- Job: hold a cable clamp out from the face of a robot's column, so that the bundle hangs clear of the casting.
- Column side, the datum: a flat cast face with an M10 thread 30 mm deep.
- Clamp side: an M8 stud, 9 mm long, that enters square to the stay's axis at 152 mm from the face. It enters from below, so that the clamp hangs straight down, and the clamp's hexagonal foot, 13 mm across flats, seats on the stay.
- Load: about 40 N of cable weight and pull, in changing directions as the robot moves. It acts in the clamp, 96 mm off the stay's axis.
- Indoors, touched when cables are changed.
- Quantity: 300 a year, one per robot.

This is a short cantilever, so a turned rod does the job. I use 16 mm free-cutting steel, 164 mm long, with an M10 end of 14 mm, of which 11 mm are thread. The step from 16 to 10 mm forms a shoulder that seats on the column.

The weakest section is the 7.7 mm thread relief behind that shoulder. The pull bends it most when it acts square to the line from the relief to the clamp, which is √(152² + 96²) = 180 mm long. That gives 40 N × 180 mm / 44.8 mm³ = 161 MPa even if the shoulder gives no help. Drawn, this steel yields at about 375 MPa, so it doesn't bend for good. A sideways pull bends it less but also twists it, with 40 N × 96 mm / 89.6 mm³ = 43 MPa. The same 3.8 N m can unscrew the stay, so it goes in with threadlocker and 15 N m. That presses the shoulder down with about 7.5 kN, where 2.7 kN keep it closed, and so spares the relief most of the changing load. The relief lets the thread run out so that the shoulder seats fully.

The M8 cross thread goes right through the rod, so that either end can take the clamp. On a round rod the clamp's foot would rock, and a spanner would find no grip. So the last 20 mm have two flats, 12 mm across and square to the cross thread. They leave 12 mm of thread for the 9 mm stud, and 12 mm of rod remain beyond the hole's centre. On a flat the clamp sits 2 mm closer to the axis than on the round, so the sums above are slightly on the safe side. Zinc plating protects the stay.

With the bare shoulder seated, the cross thread can stand up to 90° off the vertical. So the fitter first tightens the stay dry, reads the angle off the flats, and puts ring shims of 10 × 16 mm under the shoulder before the threadlocker goes on. Each 0.1 mm turns the stay by 24°, and at most 0.7 mm bring one end of the cross thread to within 12° of straight down. The clamp then hangs at most 96 mm × sin 12° = 20 mm to one side, which the slack of the bundle takes up.

CAD program (CadQuery, mm):

```python
"""Cable stay."""

import cadquery as cq

LEAD = 0.5  # lead-in chamfer of seats, spigots and shaft ends

STAY = (16, 164)  # diameter, length above the shoulder
STAY_THREAD = (10, 14)  # diameter, length below the shoulder
STAY_CHAMFER = 1  # both ends
STAY_RELIEF = (7.7, 3)  # DIN 76
STAY_FLATS = (12, 20)  # across, and back from the end: a seat for the clamp's foot and a grip for a spanner
# Ring shims under the shoulder, picked at fitting, turn this thread toward the vertical
STAY_TAP = (8, 152)  # diameter, level

stay = (
    cq.Workplane("XY")
    .circle(STAY[0] / 2)
    .extrude(STAY[1])
    .faces(">Z")
    .edges()
    .chamfer(STAY_CHAMFER)
    .faces("<Z")
    .edges()
    .chamfer(LEAD)
    .faces("<Z")
    .workplane()
    .circle(STAY_RELIEF[0] / 2)
    .extrude(STAY_RELIEF[1])
    .faces("<Z")
    .workplane()
    .circle(STAY_THREAD[0] / 2)
    .extrude(STAY_THREAD[1] - STAY_RELIEF[1])
    .faces("<Z")
    .edges()
    .chamfer(STAY_CHAMFER)
)

flats = (
    cq.Workplane("XY", origin=(0, 0, STAY[1] - STAY_FLATS[1]))
    .pushPoints([(0, side * (STAY_FLATS[0] + STAY[0]) / 2) for side in (-1, 1)])
    .rect(STAY[0] + 4, STAY[0])
    .extrude(STAY_FLATS[1] + 1)
)
stay = stay.cut(flats)

tap = (
    cq.Workplane("XZ", origin=(0, 0, STAY_TAP[1]))
    .circle(STAY_TAP[0] / 2)
    .extrude(STAY_FLATS[0], both=True)
)
stay = stay.cut(tap)

result = stay
```
